The motor of a steering servo drives this wheel first, so it is the fastest wheel in the box: up to 5,700 rpm. The motor's brass pinion has 10 teeth, module 0.3, profile shift +0.45, and stands 9 mm away. We want a 5:1 reduction.

The wheel turns a steel pinion on its own axis: 11 teeth, module 0.3, 4.14 mm over the tips, 3.7 mm long, bored for a 2 mm pin. Their lower faces are level. Another wheel passes 1.85 mm above that face, and the floor is 0.3 mm below it. At stall the tooth force is 3.4 N and the torque 26 mN m. Greased, -10 to 60 °C. Make it cheap to produce at 20,000 a year.

A force of 3.4 N on a 1.5 mm face is only 2.3 N/mm, so plastic teeth are enough. Acetal runs well against brass. Moulding the wheel straight round the steel pinion removes a hobbing and a press fit, and the pinion's 11 teeth key the two together.

The 5:1 ratio gives 50 teeth, and a profile shift of -0.45 matches the motor pinion at 9 mm centres. The tips are 15.3 mm across, with 0.06 mm of backlash. A face of 1.5 mm leaves 0.35 mm below the next wheel.

The web is sunk by 0.2 mm on both sides, to 1.1 mm. The gate goes into the lower recess, which keeps its scar away from the running face. A full-thickness hub, 1.3 mm beyond the pinion's tips, grips the steel.

The part in CadQuery (millimetres):

```python
"""First wheel."""

from math import acos, atan2, cos, hypot, pi, radians, sin, tan
import cadquery as cq

UPPER_SEAM = 23
REBATE = 1.3


class Gear:
    def __init__(self, teeth, module, shift, tip_d, backlash=0, pressure_angle=20):
        self.teeth = teeth
        self.module = module
        self.shift = shift
        self.tip_d = tip_d
        self.backlash = backlash
        self.pressure_angle = pressure_angle

    @property
    def root_d(self):
        return self.module * (self.teeth + 2 * self.shift - 2.5)


FIRST_WHEEL = Gear(50, 0.3, -0.45, 15.3, 0.06)
FIRST_PINION = Gear(11, 0.3, 0.4, 4.14)
FINE_FACE = 1.5
WEB_SINK = 0.2
END_FLOAT, RUNNING_GAP = 0.15, 0.2  # a gear that rises by its float still clears its neighbour by the gap
WHEEL_GAP = END_FLOAT + RUNNING_GAP
PIN_D = 2
PIN_PLAY = 0.01
BORE_D = PIN_D + PIN_PLAY
FLANGE_T = 0.3
DECK_Z = UPPER_SEAM - REBATE
DECK_T = 1.4
DECK_TOP = DECK_Z + DECK_T
FIRST_Z = DECK_TOP + FLANGE_T
SECOND_Z = FIRST_Z + FINE_FACE + WHEEL_GAP
OUTPUT_Z = SECOND_Z + FINE_FACE + WHEEL_GAP


def toothed(gear, tip_d):
    """The outline that a round-nosed hob leaves, out to tip_d, with a tooth on +x."""
    z, m, alpha = gear.teeth, gear.module, radians(gear.pressure_angle)
    pitch_r, step = m * z / 2, 2 * pi / z
    nose = m * (pi / 4 - 1.25 * tan(alpha)) / tan(pi / 4 - alpha / 2)
    thickness = m * (pi / 2 + 2 * gear.shift * tan(alpha)) - gear.backlash

    def flank(r):
        roll = acos(pitch_r * cos(alpha) / r)
        return r, thickness / (2 * pitch_r) + tan(alpha) - alpha - tan(roll) + roll

    def root(normal):
        u, v = gear.backlash / 2 + nose * cos(normal), gear.root_d / 2 - pitch_r + nose * (1 - sin(normal))
        s = -v / tan(normal)
        return hypot(s, pitch_r + v), step / 2 - atan2(s, pitch_r + v) + (s - u) / pitch_r

    form_r = root(alpha)[0]
    side = [flank(form_r + (tip_d / 2 - form_r) * k / 4) for k in range(5)]
    foot = [side[0], root(radians(45))]
    gap = [*foot, (gear.root_d / 2, step / 2), *[(r, step - a) for r, a in reversed(foot)]]

    def place(spots, turn):
        return [(r * cos(turn + a), r * sin(turn + a)) for r, a in spots]

    outline = cq.Workplane("XY")
    for turn in (k * step for k in range(z)):
        tip = place([(tip_d / 2, 0), (tip_d / 2, side[-1][1])], turn)
        outline = (
            outline.spline(place([(r, -a) for r, a in side], turn))
            .threePointArc(*tip)
            .spline(place(reversed(side), turn))
            .spline(place(gap, turn))
        )
    return outline.wire()


BREAK = 0.1  # on turned edges


def make_first_pinion():
    length = OUTPUT_Z - FIRST_Z
    return (
        cq.Workplane("XY")
        .circle(FIRST_PINION.tip_d / 2)
        .extrude(length)
        .edges("%CIRCLE")
        .chamfer(BREAK)
        .faces(">Z")
        .workplane()
        .hole(BORE_D)
        .intersect(toothed(FIRST_PINION, FIRST_PINION.tip_d + 0.03).extrude(length))
    )


def make_first_wheel():
    """The hybrid gear: a resin wheel moulded round the teeth of its steel pinion."""
    sink = (
        cq.Workplane("XY")
        .circle(FIRST_WHEEL.root_d / 2 - 1)
        .circle(FIRST_PINION.tip_d / 2 + 1.3)
        .extrude(WEB_SINK)
        .faces(">Z")
        .edges()
        .fillet(0.15)
    )
    bore = cq.Workplane("XY").circle(BORE_D / 2 + 0.1).extrude(FINE_FACE)
    return (
        toothed(FIRST_WHEEL, FIRST_WHEEL.tip_d)
        .extrude(FINE_FACE)
        .cut(sink)
        .cut(sink.mirror("XY").translate((0, 0, FINE_FACE)))
        .cut(make_first_pinion())
        .cut(bore)
    )


result = make_first_wheel()
```
